Ground crews roll this drone on two small wheels. The right one is carried by a fork, and this part holds the fork to the front bend of the skid.

- Datum: the centre of the bend. x is level toward the nose, y up in the skid's plane, z outboard.
- The skid is a 38 mm tube bent to 110 mm radius and slightly oval. It has two 6.6 mm cross holes on that radius, 15° and 45° below x.
- Rubber washers, 18 mm across and 1.5 mm thick, go on both sides of the tube at each hole.
- The fork's flat base lies at x = 136 mm. Its two M6 screws enter along x at y = -52.2, z = 7.2 and y = -75.5, z = 1.8.
- The axle is 78 mm ahead of that face and carries up to 0.9 kN upward.
- Outdoor use; 60 a year.

The wheel's 0.9 kN acts about 122 mm ahead of the two skid holes and tries to turn the clamp round the bend. The holes are 57 mm apart, so the couple puts 1.9 kN on each bolt. With its share of the direct load the worse one takes about 2.2 kN, or some 54 MPa in double shear for M6.

The clamp is a saddle milled from 54 mm 6061-T6 plate. Its groove is 40.4 mm wide, 1.2 mm a side more than the tube, so the washers are squeezed 0.3 mm and take up the bend's ovality. The groove's flat floor touches the outside of the bend. The cheeks are 6.8 mm thick; one has clearance holes and the other is threaded.

The front face is cut square to x for the fork. The skid leans sideways while the fork stands upright, so the two fork screws lie on a slant across the face. That makes this part right-handed. They are tapped in a jig.

The model, in CadQuery:

```python
"""Right wheel clamp. Origin in the centre of the bend; x here points 30° below the brief's level x, midway between the skid's two holes, and y is turned with it."""

from math import acos, atan2, cos, degrees, radians, sin, tan
import cadquery as cq

RING_X, RING_Y, RING_Z = 250, 395, 790  # corner of the centre ring
MOTOR_XY = 990
ARM_ANGLE = degrees(atan2(MOTOR_XY - RING_Y, MOTOR_XY - RING_X))
CLEAR = {3: 3.4, 4: 4.5, 5: 5.5, 6: 6.6, 8: 9}
LEG_D = 38
LEG_LEAN = 16.5
SKID_BEND = 110
WHEEL_D = 130
WHEEL_X = 422
WHEEL_Y = -620
SHOE_ANGLE, SHOE_SPREAD, SHOE_FACE, SHOE_HALF, SHOE_WIDTH = 30, 15, 136, 38, 54  # wheel clamp on the skid's bend
SHOE_PLAY = 1.2
FORK_SCREW = 12
UP = (0, 0, 1)
RIGHT = (0, -1, 0)


def polar(r, angle, about=(0, 0)):
    return about[0] + r * cos(radians(angle)), about[1] + r * sin(radians(angle))


def leg_way(sx=1, sy=1):
    x, y = polar(sin(radians(LEG_LEAN)), ARM_ANGLE)
    return cq.Vector(sx * x, sy * y, -cos(radians(LEG_LEAN)))


def leg_point(z, sx=1, sy=1):
    return cq.Vector(sx * RING_X, sy * RING_Y, RING_Z) + leg_way(sx, sy) * ((RING_Z - z) / cos(radians(LEG_LEAN)))


SIDE_SPLAY = 90 - degrees(acos(leg_way().y))
SKID_DROP = (RING_Z - LEG_D / 2) / cos(radians(LEG_LEAN)) * cos(radians(SIDE_SPLAY))
SKID_HALF = leg_point(LEG_D / 2).y
BEND_CENTRE = (SKID_HALF - SKID_BEND * tan(radians(45 + SIDE_SPLAY / 2)), SKID_BEND - SKID_DROP)
SHOE_BOLTS = [polar(SKID_BEND, a) for a in (-SHOE_SPREAD, SHOE_SPREAD)]
SHOE_GAP, SHOE_FLOOR, SHOE_BACK = LEG_D + 2 * SHOE_PLAY, SKID_BEND + LEG_D / 2, SKID_BEND - 14
FORK_REACH = -WHEEL_Y - BEND_CENTRE[0] - SHOE_FACE


def both(half):
    return -half, half


def frame(origin, x, z):
    return cq.Location(cq.Plane(origin=origin, xDir=x, normal=z))


def skid_place(sx):
    down = cq.Vector(leg_way(sx).x, 0, leg_way().z).normalized()
    return frame((sx * RING_X, 0, RING_Z), RIGHT, cq.Vector(*RIGHT).cross(down * -1))


def shoe_place(sx):
    return skid_place(sx) * cq.Location((*BEND_CENTRE, 0)) * cq.Location((0, 0, 0), (0, 0, 1), -SHOE_ANGLE)


def fork_place(sx):
    return frame((sx * WHEEL_X, WHEEL_Y + FORK_REACH, WHEEL_D / 2), RIGHT, UP)


def shoe_holes(sx):
    """Where the wheel fork's two screws enter the clamp, and their way."""
    place = shoe_place(sx).inverse * fork_place(sx)
    return [(place * cq.Location((0, 0, z))).toTuple()[0] for z in both(FORK_SCREW)], (*polar(1, 180 + SHOE_ANGLE), 0)


sx = -1

def on_face(y):
    return (SHOE_FACE - y * sin(radians(SHOE_ANGLE))) / cos(radians(SHOE_ANGLE)), y

points, way = shoe_holes(sx)

piece = (
    cq.Workplane("XY")
    .polyline([(SHOE_BACK, -SHOE_HALF), (SHOE_FLOOR + 6, -SHOE_HALF), on_face(-8), on_face(SHOE_HALF), (SHOE_BACK, SHOE_HALF)])
    .close()
    .extrude(SHOE_WIDTH / 2, both=True)
    .edges("|Z and >X").fillet(2)
    .edges("|Z and <Y and (not <X)").fillet(6)
    .edges("|Z and <X").fillet(10)
)

# gap for the skid
piece = piece.cut(cq.Workplane("XY").box(SHOE_FLOOR, 2 * SHOE_HALF, SHOE_GAP, centered=(False, True, True)))

# skid bolts: clearance above, thread below
bolts = cq.Workplane("XY").pushPoints(SHOE_BOLTS)
piece = piece.cut(bolts.circle(CLEAR[6] / 2).extrude(SHOE_WIDTH))
piece = piece.cut(cq.Workplane("XY").pushPoints(SHOE_BOLTS).circle(6 / 2).extrude(-SHOE_WIDTH))

# wheel fork screws
for p in points:
    piece = piece.cut(cq.Workplane(cq.Plane(origin=p, normal=way)).circle(6 / 2).extrude(40))

result = piece
```
